Crates on a small carrier's open load bed stand on cross bars. Design the bar.

- It fits between the bed's two side tubes, which are 30 mm square with their inner faces 720 mm apart. Its top is flush with theirs, and the joints are permanent.
- Under it is a 1 mm floor sheet, level with the side tubes' undersides. Two lengthwise rails carry the floor, 200 mm to each side of the bed's middle.
- A badly placed load can put the whole 300 kg on the middle of one bar.
- Crates are slid across it by hand. It stays outdoors in rain and mud.
- Five per bed, 750 a year.

The same 30 x 30 x 2 mm tube as the sides makes the bar flush above and lets it rest on the floor sheet below, so the rails support it directly. Nothing has to be packed or notched.

Between the rails the span is 400 mm. The full 300 kg in the middle gives 2,943 x 400 / 4 = 294 N m; the tube's section modulus is about 1,870 mm³, so the stress is 157 MPa against 235 for S235. A solid bar would be stronger and several times heavier for no use.

The only work is two square saw cuts, to 720 mm, and a weld at each end. There are no holes, so water has no way in once the ends are welded. The tube's 3 mm outer corners let crates slide over without catching.

The part in CadQuery (millimetres):

```python
"""Bed slat."""

import cadquery as cq

TUBE, TUBE_WALL, TUBE_R = 30, 2, 3
BED_X = 390
size = TUBE
length = 2 * (BED_X - TUBE)

bore = (
    cq.Workplane("XY")
    .box(length, size - 2 * TUBE_WALL, size - 2 * TUBE_WALL)
    .edges("|X")
    .fillet(TUBE_R - TUBE_WALL)
)

result = (
    cq.Workplane("XY")
    .box(length, size, size)
    .edges("|X")
    .fillet(TUBE_R)
    .cut(bore)
)
```
